A quadcopter stands on four feet, one under each arm, where the arm is flat and 18 mm wide. Screw heads under the frame's centre reach 4.65 mm below the arms' undersides and must stay off the ground. Fully loaded, the aircraft weighs 11 kg, so each foot bears 27 N at rest and more on landing. It should soften the touchdown, add almost no weight and be easy for a team to replace. The ground may be wet or stony. 8,000 are needed each year.

A block of self-adhesive foam cushions, weighs next to nothing and needs no holes in the arm. It is cut on a steel-rule die from sheet 10 mm thick, which leaves 5.35 mm under the screw heads before it is loaded.

The block is 25 mm long and 10 mm wide, so it keeps 4 mm inside each edge of the 18 mm arm. Its ends are round, which leaves no corner for the adhesive to start peeling from.

Firmness is the open point. The area is 228 mm², so a full load presses with 27 / 228 = 0.12 MPa. If the foam loses more than half of its height, the screw heads touch the ground. That is the pressure at rest, and landing adds to it. The grade has to be chosen by test, first at that pressure and then in landings at full load, and the screw heads must stay clear in both.

The model, in OpenSCAD:

```openscad
// Foot. Self-adhesive foam.

$fn = 96;

FOOT_H = 10;
FOOT_L = 25;
FOOT_W = 10;

module slot_overall(length, width) {
    hull()
        for (x = [-1, 1])
            translate([x * (length - width) / 2, 0])
                circle(d = width);
}

linear_extrude(height = FOOT_H)
    slot_overall(FOOT_L, FOOT_W);
```
